Job: line the arched window of a current transformer's hinged cover, insulating the conductor from the core and keeping the core in. Zero is the middle of the cover's lower rim, x across, z up.

- Cover opening to be closed: an arch 35.3 mm wide at z -4.3, sides leaning in 0.5°, crown at z 20.9 with 10.2 mm corners, 18.4 mm deep.
- Core: legs from |x| 17.9. Its top bar has its underside at z 21.9 when shut and drops 1 mm onto this piece when open, pressed by 9 N.
- Base socket: inner wall at |x| 16.6, floor at z -5.1.
- Conductor: a cable to 30 mm, or a flat bar, bare or in a sleeve up to 0.5 mm thick. The bare bar's far upper corner lies at x -15, z 5.2; in the sleeve the bar sits higher, with that corner at z 6.6 and the sleeve rounded 0.5 mm about it. The cover swings about x 27.5, z -1.8 and must miss it.
- 720 V, flame class V-0, 100,000 a year.

Most of the outside is set by the opening, so the choices lie on the window side. The crown is 1.2 mm thick, with its inner face at z 19.7, and carries the core's 9 N across the arch.

The swing sets the width at the feet. The bare bar's far corner is 43.1 mm from the hinge axis; in its sleeve it reaches out to 43.8 mm. With the window 32.8 mm wide at the rim, the far foot passes at 43.9 mm, 0.9 mm clear of the bare bar but only 0.1 mm clear of the sleeve, so the width has nothing to spare. From there the sides lean in by 2°, so they thicken upward.

Below the rim each side thins to a 0.65 mm skirt, with its inner face at x 17, because it must pass between the socket wall and the core. Its tip is bevelled for the swing.

PA6 V0 is injection moulded without slides: the core of the mould forms the window, the cavity the back. The edges are moulded 0.12 mm proud and welded ultrasonically into the cover. That keeps glue away from the core, which must stay free to move.

CAD program (CadQuery, mm):

```python
"""Liner, as welded.

Heights count from the underside of the transformer's base: the cover's rim, the brief's zero, is at COVER_Z.
The mould adds 0.12 mm to the front and the back edge, which melts off in the weld and is not drawn.
"""

from math import radians, tan
import cadquery as cq

WIDTH = 50
DRAFT = 0.5
SLOPE = tan(radians(DRAFT))
BASE_D = 34
BASE_H = 41
COVER_D, COVER_TOP = 20, 74.5
COVER_Z = BASE_H + 0.3  # the rims stand apart, so that the latch can click in
WINDOW_W, WINDOW_TOP, WINDOW_R = 32.8, 61, 9
WINDOW_DRAFT = 2  # the arch's feet swing past the corner of a flat bar
SKIN, RIM = 1.2, 0.8
SKIRT_Z = 37
SKIRT_IN = 17
SKIRT_T = 0.65
TIP_X = 0.2
BEVEL_H = 0.7


def bar(foot_x, top_x, foot, top):
    """A bar along Y, with these half widths at the heights foot and top."""
    return (
        cq.Workplane("XZ")
        .polyline([(-foot_x, foot), (foot_x, foot), (top_x, top), (-top_x, top)])
        .close()
        .extrude(2 * BASE_D, both=True)
    )


def arch(width, foot, draft, grow=0):
    """An arch of this width at the height foot, its crown grown beyond the window's."""
    top = WINDOW_TOP + grow
    top_x = width / 2 - (top - foot) * tan(radians(draft))
    return bar(width / 2, top_x, foot, top).faces(">Z").edges("|Y").fillet(WINDOW_R + grow)


def cover_form(end=0, side=0):
    """What lies within the cover's end and side walls, carried on down to the skirts' edge."""
    spread = (COVER_Z - SKIRT_Z) * SLOPE
    return (
        cq.Workplane("XY", origin=(0, 0, SKIRT_Z))
        .rect(WIDTH + 2 * (spread - end), COVER_D + 2 * (spread - side))
        .extrude(COVER_TOP - SKIRT_Z - side, taper=DRAFT)
    )


def window():
    """The upper part of the window, and the room between the skirts."""
    skirt_top = SKIRT_IN - (COVER_Z - SKIRT_Z) * SLOPE
    return (
        arch(WINDOW_W, COVER_Z, WINDOW_DRAFT)
        .union(bar(SKIRT_IN, skirt_top, SKIRT_Z, COVER_Z))
        .union(bar(SKIRT_IN + TIP_X, SKIRT_IN - TIP_X, SKIRT_Z, SKIRT_Z + 2 * BEVEL_H))
    )


def liner_form():
    """The liner with its window filled."""
    return arch(2 * (SKIRT_IN + SKIRT_T), SKIRT_Z, DRAFT, SKIN).intersect(cover_form(RIM, RIM))


result = liner_form().cut(window())
```
